- Decoration: it should look like a spoked silver return roller on a toy robot's black ABS track pod. It does not turn.
- Datum: the pod's seat plane, with depth measured into the pod.
- Seat: a flat ring, 9.6 mm outside and 7.6 mm inside.
- Inside the ring is a recess 2 mm deep. In its floor is a hole, 2.4 mm in diameter and 3 mm deep.
- The track's rim passes 5.6 mm from the roller's centre.
- It must stay on for good under a 90 N pull, and its colour must not wear off.
- The line fits it by hand, in any rotation.
- Yearly need: 800,000.

Lasting silver on a black pod means a piece in its own colour. I mould it in ABS, the pod's plastic, so that solvent can weld the two.

The rim is 9.6 mm across, covers the seat ring and stands 1 mm proud. A 2.32 mm peg, 2.9 mm long, fills the hole. Ring and peg give 27 + 18 = 45 mm² of weld, so 90 N makes 2 MPa. That is still to be pull-tested.

The face is dished between rim and hub. Three curved slots, 1 mm wide, go right through the dished floor. The black recess shows in them, so the roller looks spoked without paint. Every feature faces along the draw, so a plain two-part mould makes it.

The model, in CadQuery:

```python
"""Upper roller trim."""

import math

import cadquery as cq

PANEL = 59
TRIM_FACE = 62
TRIM_SEAT = 61
UPPER_TRIM_R = 4.8
TRIM_PEG = 2.4


def turned(points, z=0):
    """A solid turned about the Z axis from (radius, height) corners."""
    return cq.Workplane("XZ", origin=(0, 0, z)).polyline(points).close().revolve(360, (0, 0, 0), (0, 1, 0))


def arc_slot(plane, r, width, middle, span):
    """The outline of a round-ended slot along an arc about the origin."""

    def polar(radius, angle):
        a = math.radians(angle)
        return radius * math.cos(a), radius * math.sin(a)

    def tip(angle, side):
        x, y = polar(r, angle)
        dx, dy = polar(width / 2, angle + 90 * side)
        return x + dx, y + dy

    start, end = middle - span / 2, middle + span / 2
    inner, outer = r - width / 2, r + width / 2
    return (
        plane.moveTo(*polar(outer, start))
        .threePointArc(polar(outer, middle), polar(outer, end))
        .threePointArc(tip(end, 1), polar(inner, end))
        .threePointArc(polar(inner, middle), polar(inner, start))
        .threePointArc(tip(start, -1), polar(outer, start))
        .close()
    )


def dummy_wheel(r, dish, hub):
    """A dished wheel that lies on its seat at z = 0."""
    face, floor = TRIM_FACE - TRIM_SEAT, PANEL - TRIM_SEAT
    return turned([(0, floor), (r - 1.15, floor), (r - 1.1, 0), (r, 0), (r - 0.05, face - 0.2), (r - 0.25, face), (dish, face), (dish - 0.5, floor + 1.2),
                   (hub, floor + 1.2), (hub - 0.1, 0.3), (hub - 0.5, 0.7), (0, 0.7)])


def trim_peg():
    return turned([(0, 0), (TRIM_PEG / 2 - 0.04, 0), (TRIM_PEG / 2 - 0.04, -2.5), (TRIM_PEG / 2 - 0.3, -2.9), (0, -2.9)], PANEL - TRIM_SEAT)


trim = dummy_wheel(UPPER_TRIM_R, 3.5, 1.4)
for k in range(3):
    trim = trim.cut(arc_slot(cq.Workplane("XY", origin=(0, 0, -0.8)), 2.25, 1, 120 * k, 50).extrude(-1.2))

result = trim.union(trim_peg())
```
